A motorized linear slide needs a lid that keeps dropped screws off its drive and takes a 100 N hand at mid length without lasting bend; 1,000 a year, indoors. It rests on two supports, 658 mm apart between their inner edges, between end plates 688 mm apart. Heights are from the supports' tops and lengths from the rear end plate: M3 threads lie at 7 and 681 mm, 16.5 mm either side of the middle; the rear support is 70 mm wide with two slots 7 wide and 8 deep at ±26.5 mm, and the front one is 46 mm wide. The carriage's deck passes 9 mm below, its wings rise outside ±41.5 mm, and a fixture passes 5 mm above.

The hand decides the section. Over 658 mm, 100 N gives 16.5 N m at the middle. A plain 3 mm lid with short skirts would reach about 225 MPa and stay bent. Two ribs, 5 mm wide and 6 mm deep, bring it to about 76 MPa. They sit at ±26.5 mm, where they drop into the rear support's slots and pass 1 mm outside the front one.

A constant section with ribs suits an extrusion in 6063-T6, sawn to 687.4 mm so that 0.3 mm stays free at each end. It is 80 mm wide, 1.5 mm clear of each wing, and its top is 3.5 mm above the supports, under the fixture. Four countersunk M3 holes keep the screw heads below the surface.

The ribs clear the deck by 3 mm. With hinged ends the sag would be about 6 mm, so the full 100 N over the carriage can make them touch.

CAD program (CadQuery, mm):

```python
"""Cover. x runs to the front from its rear end, 0.3 clear of the rear end plate; z = 0 is the top of its sunk centre band, 3 above the supports' tops."""

import math
import cadquery as cq

LENGTH = 704
CLEAR = {2: 2.2, 3: 3.4, 4: 4.5, 5: 5.5}
COUNTERSINK = 6.9  # ISO 10642 M3
MOTOR_PLATE_T, FRONT_PLATE_T = 9, 7
PLATE_R = 19
BASE_X = MOTOR_PLATE_T
BASE_L = LENGTH - MOTOR_PLATE_T - FRONT_PLATE_T
COVER_W, COVER_T, COVER_R, COVER_GAP = 80, 3, 1.5, 0.3
CROWN_Y, CROWN_SLOPE = 36, 18  # its edges fall away with the plates' corners
BAND_W, BAND_STEP = 41, 0.5  # its sunk centre band
COVER_WALL, COVER_SKIRT = 2.5, 5
COVER_RIB_Y = 26.5
COVER_RIB_W = 5
COVER_RIB_H = 6
COVER_SCREW_X = (16, 690)
COVER_SCREW_Y = 16.5
SIDES = (-1, 1)


def profile(corners):
    """A face through corners (u, v) or (u, v, radius)."""
    points = [c[:2] for c in corners]
    face = cq.Sketch().polygon([*points, points[0]])
    for c in corners:
        if len(c) > 2:
            corner = cq.selectors.NearestToPointSelector((c[0], c[1], 0))
            face = face.reset().vertices(corner).fillet(c[2])
    return face.reset()


def mirrored(far, near=None):
    """A whole section from its halves, each listed from the bottom up."""
    return [*far, *[(-c[0], *c[1:]) for c in reversed(near or far)]]


COVER_SCREWS = [(x, s * COVER_SCREW_Y) for x in COVER_SCREW_X for s in SIDES]
COVER_L = BASE_L - 2 * COVER_GAP
COVER_SECTION = mirrored([
    (COVER_RIB_Y - COVER_RIB_W / 2, -COVER_T, 0.5), *[(COVER_RIB_Y + s * COVER_RIB_W / 2, -COVER_T - COVER_RIB_H, 1) for s in SIDES],
    (COVER_RIB_Y + COVER_RIB_W / 2, BAND_STEP - COVER_WALL, 1), (COVER_W / 2 - COVER_WALL, BAND_STEP - COVER_WALL, COVER_WALL),
    (COVER_W / 2 - COVER_WALL, -COVER_SKIRT, 0.4), (COVER_W / 2, -COVER_SKIRT, 0.4),
    (COVER_W / 2, BAND_STEP - (COVER_W / 2 - CROWN_Y) * math.tan(math.radians(CROWN_SLOPE)), COVER_R), (CROWN_Y, BAND_STEP, PLATE_R),
    (BAND_W / 2 + BAND_STEP, BAND_STEP), (BAND_W / 2, 0)])

result = (
    cq.Workplane("YZ")
    .placeSketch(profile(COVER_SECTION))
    .extrude(COVER_L)
    .copyWorkplane(cq.Workplane("XY"))
    .pushPoints([(x - BASE_X - COVER_GAP, y) for x, y in COVER_SCREWS])
    .cskHole(CLEAR[3], COUNTERSINK, 90)
)
```
